Both legs and the chest of a toy robot, which fold 90 degrees forward to become a car's underside. Standing positions in mm: x from centre, y from rear axle, z from floor.

- Hip axis (y -61, z 21): on each side a bush's tongue, 3.6 wide and 6.8 high, reaches x 29.7 and turns the legs with up to 0.15 N m. Its end takes a 2 mm screw. The base between is 54 wide.
- Neck axis (-74, 129): a 26.6 wide barrel turns on a 2 mm pin.
- Stops behind the legs: y -57.5, z 43 to 46.5.
- Shoulder knock: 10 N at the neck.
- Chest plates: 4 mm bosses at x 0, z 89, 106 and 114. Leg plates: 2 mm pegs at (x ±18.2, z 73) and (±23.4, 50).
- Help spring: hooks on at (6.5, -64.2, 80.6), 5.5 N.
- Two 0.6 mm lamp wires climb the left leg.
- Nothing over 18 ahead of the hip axis, for floor clearance.
- 200,000 a year.

Legs and chest in one ABS moulding save joints and keep hip and neck parallel. It is moulded face up, with slides for the cross bores, for the hip grooves and, also from below, for the 1.8 mm hole in the chest's bottom wall that takes the help spring's hook.

- The legs are channels 9.3 mm deep, open at the back. A 10 N knock puts 350 N mm on each leg at z 59; with a section modulus of about 44 mm³ that is 8 MPa. They keep their depth up to the chest and run out into its ribs, so the section has no sudden step.
- Cheeks from x 27.2 to 31.6 straddle the base. Their grooves open downward and widen at the mouth, so the frame slides down over the tongues; a screw on each side then holds it.
- Neck lugs, about 3.3 mm thick, leave about 0.35 mm on each side of the barrel. One grips the pin at 1.98 mm, the other steadies it at 2.06.
- Wells behind the chest take the plates' bosses, with screws from the back.
- The four raised plates on the chest are hollowed from behind to 1.4 mm, and to 1.1 under their sunk panels. Solid on walls of 1.4, the upper two, z 102 to 121, would be about 3.8 mm thick and the lower two, z 81 to 97, about 2.8, and they would sink on the face. The lower two are hollowed only between the ribs. Over the ribs, into which the legs' walls run out, they stay solid, so sink lines will still show there.
- Two slots, 1.15 mm wide, grip the lamp wires.

The model, in CadQuery:

```python
"""Leg frame."""

import math
import cadquery as cq

WALL = 1.4
DRAFT = 1
FINE = 0.6  # draft on ribs, bosses and seats
PRESS = 1.98  # moulded bore that grips a knurled pin
SLIP = 2.06  # moulded bore that steadies a pin's far end
CLEAR = 2.3
BOSS = 4
WELL = 4.6  # room for a screw head
PEG_HOLE = 2.1
HIP = (-61, 21)  # hip axis (y, z)
NECK = (-74, 129)  # neck axis (y, z), standing
PINCH = 1.15  # slot that grips the lamps' pair of wires
BUSH_NECK = 6.8
KEY = (3.6, 29.7)  # the bush's tongue in the leg: width, and x of its end
HIP_SEAT = 31.4
SPRING_X = 6.5
CHEST_HOOK = (-64.2, 80.6)
BACK = -63
BREAST_Y = -73.5
BREAST_R = 48
CHEST = [(0, 79.5), (20.5, 81), (24.2, 85), (26, 95), (24.8, 97.6), (27.2, 101), (27, 126.8), (17.2, 126.8), (17, 126), (0, 126)]
PEC = [(10.9, 115.8), (9.6, 104.3), (16.7, 102.2), (26, 108.2), (24.6, 115), (26, 120.7)]
PEC_PANEL = [(21.6, 114), (16.5, 114), (14, 109.5), (14, 108.3), (16.6, 107), (21.6, 110.5)]
THIGH_PLATE = [(-65.8, 85), (-65.8, 79), (-63.5, 77), (-57, 76.6), (-57, 85)]  # (y, z)
FAULD = [(9.1, 80.5), (20.3, 81.6), (23.6, 85.3), (25.4, 94.8), (24.2, 96.9), (17.7, 93.9), (14.1, 89.9), (9.1, 89.1)]
ARMOUR_SCREWS = (106, 114)
BUCKLE_SCREW = 89
ARMOUR_SEAT = -70
LEG_Y = -66.8
LEG_BACK = -57.5
LEG_TAPER = [(BACK, 86.3), (LEG_BACK, 80)]  # (y, z): the legs' walls run out into the chest's ribs
CHANNEL_TOP = 80.4
LEG_FRONT = [(13.8, 84.1), (18.6, 59), (19.4, 44.5), (27.6, 44.5), (25.2, 59), (19.6, 84.1)]
LEG_REAR = [(8.8, 84), (14.4, 59), (14.8, 44.1), (29, 44.1), (27.6, 59), (23.8, 84)]
TRIM_PEGS = [(18.2, 73), (23.4, 50)]
CHEEK_X = (27.2, 31.6)
CHEEK_Z = (15.5, 61)
LUG_X = (13.6, 17)
LUG_R = 3
CHEST_RIBS = [[(9.2, 79), (12.8, 79), (12.8, 100), (10.8, 100), (10.3, 85)], [(20.8, 79), (23, 79), (23, 100), (20.8, 100)]]
RIB_ROOM = (12.9, 20.7, 79, 100)  # x and z from and to, between the chest's ribs
WIRE_NOTCHES = [(23.5, 29.3, 52.4, 56.6, -62), (4.4, 11, 123, 128, -67.8)]  # x and z from and to, and floor
CHEEK_POCKETS = [(26, 35), (48, 58)]
LEG_PINCHES = [(29.4, 34, 49, -60.2), (17.2, 79, 84, -64.8)]  # x, z from and to, and floor


def polar(centre, length, angle):
    return centre[0] + length * math.cos(math.radians(angle)), centre[1] + length * math.sin(math.radians(angle))


def heading(a, b):
    return math.degrees(math.atan2(b[1] - a[1], b[0] - a[0]))


def spot(axis, u, v, level):
    return cq.Vector(*{"X": (level, u, v), "Y": (u, level, v), "Z": (u, v, level)}[axis])


def tan(angle):
    return math.tan(math.radians(angle))


def twin(half):
    """A symmetric outline from its half at +x."""
    return half + [(-x, *rest) for x, *rest in reversed(half) if x]


def box(u0, u1, v0, v1):
    return [(u0, v0), (u1, v0), (u1, v1), (u0, v1)]


def inset(points, by):
    """The outline moved inward, with mitred corners."""
    sense = math.copysign(1, sum(a[0] * b[1] - b[0] * a[1] for a, b in zip(points, points[1:] + points[:1])))
    moved = []
    for a, b, c in zip(points[-1:] + points, points, points[1:] + points[:1]):
        bend = (heading(b, c) - heading(a, b) + 180) % 360 - 180
        moved.append(polar(b, by / math.cos(math.radians(bend / 2)), heading(a, b) + bend / 2 + 90 * sense))
    return moved


def outline(points, level, axis="Z"):
    """A closed wire through (u, v) or (u, v, corner radius)."""
    ends, edges = [], []
    for a, b, c in zip(points[-1:] + points, points, points[1:] + points[:1]):
        bend = (heading(b, c) - heading(a, b) + 180) % 360 - 180
        if len(b) > 2:
            run = b[2] * tan(abs(bend) / 2)
            crest = polar(b, run * tan(abs(bend) / 4), heading(a, b) + bend / 2 + math.copysign(90, bend))
            ends.append([polar(b, run, heading(b, a)), crest, polar(b, run, heading(b, c))])
        elif abs(bend) > 1e-6:
            ends.append([b])
    for here, after in zip(ends, ends[1:] + ends[:1]):
        if len(here) == 3:
            edges.append(cq.Edge.makeThreePointArc(*(spot(axis, *p, level) for p in here)))
        edges.append(cq.Edge.makeLine(spot(axis, *here[-1], level), spot(axis, *after[0], level)))
    return cq.Wire.assembleEdges(edges)


def facets(points, faces):
    """A solid with flat faces, each given by the numbers of its corners."""
    sides = [cq.Face.makeFromWires(cq.Wire.makePolygon([points[i] for i in face], close=True)) for face in faces]
    return cq.Workplane(obj=cq.Solid.makeSolid(cq.Shell.makeShell(sides)))


def prism(points, start, end, axis="Z", draft=DRAFT):
    """The outline at level start, extruded to level end; its sides lean in by the draft.

    An outline with both a draft and round corners must be convex.
    """
    if not draft or any(len(p) > 2 for p in points):
        way = spot(axis, 0, 0, end - start)
        return cq.Workplane(obj=cq.Solid.extrudeLinear(outline(points, start, axis), [], way, draft))
    n = len(points)
    far = inset(points, abs(end - start) * tan(draft))
    corners = [spot(axis, *p, start) for p in points] + [spot(axis, *p, end) for p in far]
    sides = [(i, (i + 1) % n, (i + 1) % n + n, i + n) for i in range(n)]
    return facets(corners, [range(n), range(n, 2 * n), *sides])


def rod(at, d, start, end, axis="Z", draft=0):
    """A round boss or hole, d across at level start; it narrows toward level end by the draft."""
    foot, way, length = spot(axis, *at, start), spot(axis, 0, 0, math.copysign(1, end - start)), abs(end - start)
    if draft:
        return cq.Workplane(obj=cq.Solid.makeCone(d / 2, d / 2 - length * tan(draft), length, foot, way))
    return cq.Workplane(obj=cq.Solid.makeCylinder(d / 2, length, foot, way))


def post(at, d, tip, root, axis="Z"):
    """A drafted boss, d across at its tip."""
    return rod(at, d, tip, root, axis, -FINE)


def bore(at, d, mouth, floor, axis="Z"):
    """A hole with a lead-in at its mouth."""
    way = math.copysign(1, floor - mouth)
    return rod(at, d, mouth, floor, axis).union(rod(at, d + 0.6, mouth - 0.05 * way, mouth + 0.3 * way, axis, 45))


def group(*parts):
    """All the parts' solids on one workplane."""
    return cq.Workplane().newObject([s for part in parts for s in part.vals()])


def both(*parts):
    """Each part and its mirror image across the centre plane."""
    return group(*parts, *(part.mirror("YZ") for part in parts))


def pin_bores(at, near, far, inner, outer):
    """The bores for a pin that comes from the left, through lugs between these x; the near one has a lead-in."""
    return group(bore(at, near, outer, inner - 1, "X").union(rod(at, near + 0.6, outer + 0.05, 70, "X")), rod(at, far, 1 - inner, -70, "X"))


def stack(plans, axis="Z"):
    """A ruled loft through outlines, {level: points}."""
    return cq.Workplane(obj=cq.Solid.makeLoft([outline(points, level, axis) for level, points in plans.items()], True))


def breast(proud=0.0):
    """What lies behind the chest's curved front, or behind a face that stands proud of it."""
    return rod((0, BREAST_Y + BREAST_R - proud), 2 * BREAST_R, 60, 135)


def breast_y(x):
    return BREAST_Y + BREAST_R - math.sqrt(BREAST_R**2 - x**2)


def plate(points, proud, bevel=0.7, sunk=1.0):
    """A flat armour plate with a bevelled edge, lying on the chest's curve."""
    xs = [x for x, z in points]
    middle = (min(xs) + max(xs)) / 2
    slope = middle / math.sqrt(BREAST_R**2 - middle**2)

    def ring(rows, lift):
        return cq.Wire.makePolygon([cq.Vector(x, breast_y(middle) + (x - middle) * slope - lift, z) for x, z in rows], close=True)

    rings = [ring(points, -sunk), ring(inset(points, 0.06), proud - 0.6), ring(inset(points, bevel), proud)]
    return cq.Workplane(obj=cq.Solid.makeLoft(rings, True))


def hollow(points, proud):
    """The room behind a raised plate, open to the chest's; it leaves a wall at the plate's face and around its edge."""
    return plate(points, proud - WALL, sunk=3).intersect(prism(inset(points, WALL), BACK, -80, "Y", FINE))


def leg_bores():
    hip = rod(HIP, CLEAR, KEY[1] + 0.05, 60, "X").union(rod(HIP, WELL, HIP_SEAT, 60, "X"))
    return group(both(hip), pin_bores(NECK, PRESS, SLIP, *LUG_X))


def key_outline(play, low, high):
    """The bush's tongue and its groove in the leg, from the hip's axis: a wedge that narrows upward."""
    return twin([(KEY[0] / 2 + play - v * tan(DRAFT), v) for v in (low, high)])


def key_grooves():
    mouth = CHEEK_Z[0] - HIP[1] + 0.3
    groove = [(KEY[0] / 2 + 0.8, -30), (KEY[0] / 2 + 0.5, mouth), *key_outline(0.02, mouth + 1, BUSH_NECK / 2 + 0.1)[:2]]
    wedge = prism([(HIP[0] + u, HIP[1] + v) for u, v in twin(groove)], CHEEK_X[0] - 1, 32, "X", 0)
    return both(wedge.intersect(prism(box(25, KEY[1] + 0.02, -70, -50), HIP[1] + 4, -10, draft=-FINE)))


def hook_bore():
    return rod((SPRING_X, CHEST_HOOK[0] - 1.2), 1.8, CHEST_HOOK[1] + 1.5, -10)


chest = twin(CHEST)
taper = prism(LEG_TAPER + [(-50, LEG_TAPER[-1][1]), (-50, 110), (BACK, 110)], 0, 40, "X", 0)
frame = prism(chest, BACK, -80, "Y").intersect(breast())
frame = frame.union(both(plate(PEC, 2.4, sunk=1.6), plate(FAULD, 1.4, sunk=1.6)))
shoulder = facets(
    [(25.5, -67.3, 114.5), (26.2, -67.3, 120.5), (30.6, -65, 118.6), (30.7, -63.6, 118.6), (25, -63.6, 113.6), (28.6, -63.6, 114), (25, -63.6, 121.4)],
    [(0, 1, 2), (0, 1, 6), (0, 6, 4), (0, 4, 5), (0, 5, 2), (5, 3, 2), (3, 6, 2), (2, 6, 1), (4, 5, 3, 6)],
)
frame = frame.union(both(shoulder))
fauld_panel = [(12.6, 83.6), (18.8, 85.8), (21.6, 90.6), (20.4, 92.4), (16.6, 88.2), (12.4, 86.4)]
frame = frame.cut(both(plate(fauld_panel, 3, 0.1, sunk=-1.1), plate(PEC_PANEL, 4, 0.1, sunk=-2.1)))

# legs: channels that open toward the back
leg = stack({LEG_Y: LEG_FRONT, LEG_BACK: LEG_REAR}, "Y")
thigh = leg.translate((0.5, 0, 0)).intersect(prism(THIGH_PLATE, 19, 30, "X", 0))
frame = frame.union(both(leg.cut(taper), thigh.cut(taper)))
cheek = [(CHEEK_X[0], CHEEK_Z[0]), (CHEEK_X[1], CHEEK_Z[0]), (CHEEK_X[1], CHEEK_Z[1], 3.5), (CHEEK_X[0], CHEEK_Z[1])]
cheek_step = box(25.6, 28, 44.2, CHEEK_Z[1])
profile = [(LEG_Y + 0.2, CHEEK_Z[0] + 0.3, 4.5), (LEG_BACK + 0.4, CHEEK_Z[0] + 0.3, 4), (LEG_BACK + 0.4, 63), (LEG_Y + 0.2, 63)]
frame = frame.union(both(
    prism(cheek, LEG_BACK + 0.5, -68, "Y", FINE)
    .union(prism(cheek_step, LEG_BACK + 0.5, -68, "Y", FINE))
    .intersect(prism(profile, 20, 35, "X", 0))
))
frame = frame.cut(prism(inset(chest, WALL - 0.1), LEG_BACK + 0.01, -80, "Y").intersect(breast(-WALL)))

# the raised plates are hollowed against sink, the lower two between the ribs
frame = frame.cut(both(hollow(PEC, 2.4), hollow(FAULD, 1.4).intersect(prism(box(*RIB_ROOM), LEG_BACK, -80, "Y", FINE))))
channel = stack({LEG_Y + WALL: inset(LEG_FRONT, 1.1), LEG_BACK + 0.5: inset(LEG_REAR, 1.2)}, "Y")
frame = frame.cut(both(channel.intersect(prism(box(0, 40, 30, CHANNEL_TOP), LEG_BACK + 1, -70, "Y", FINE))))
frame = frame.cut(both(*(prism(box(CHEEK_X[0] + 1.3, CHEEK_X[1] - 1.3, *span), LEG_BACK + 0.6, LEG_Y + 1.8, "Y", FINE) for span in CHEEK_POCKETS)))
within = prism(inset(chest, (BACK - LEG_BACK) * tan(DRAFT)), LEG_BACK, -80, "Y").intersect(breast(-0.7))
frame = frame.union(both(*(prism(rib, LEG_BACK, -75, "Y", -FINE).cut(taper).intersect(within) for rib in CHEST_RIBS)))

# way of the lamps' wires, with two slots that grip them
frame = frame.cut(group(*(prism(box(*notch), LEG_BACK + 1, y, "Y", FINE) for *notch, y in WIRE_NOTCHES)))
frame = frame.cut(group(*(prism(box(x - PINCH / 2, x + PINCH / 2, *span), y, LEG_BACK + 1, "Y", -FINE) for x, *span, y in LEG_PINCHES)))

# lugs on either side of the neck's barrel
lug = prism([(NECK[0] - LUG_R, NECK[1] + LUG_R, 2.8), (NECK[0] + LUG_R, NECK[1] + LUG_R, 2.8), (-68, 126.1), (BACK, 126),
             (-66, 125.6), (-71, 125.8), (NECK[0] - LUG_R, 126.1, 1)], *LUG_X, "X", 0)
frame = frame.union(both(lug.intersect(prism(box(LUG_X[0] - 0.06, LUG_X[1] + 0.06, 120, 135), BACK, -78, "Y", FINE))))

# wells for the armour's bosses, and holes for the trims' pegs
wells = [(0, z) for z in (*ARMOUR_SCREWS, BUCKLE_SCREW)]
frame = frame.union(group(*(post(at, 7, ARMOUR_SEAT + WALL, BREAST_Y + 0.8, "Y") for at in wells)))
frame = frame.cut(group(*(s for at in wells for s in (post(at, BOSS + 0.3, ARMOUR_SEAT, -75, "Y"), rod(at, CLEAR, -75, -65, "Y")))))
pegs = both(*(rod(at, PEG_HOLE, LEG_Y - 1, LEG_Y + 2, "Y") for at in TRIM_PEGS))
frame = frame.cut(group(pegs, leg_bores(), key_grooves(), hook_bore()))

result = frame
```
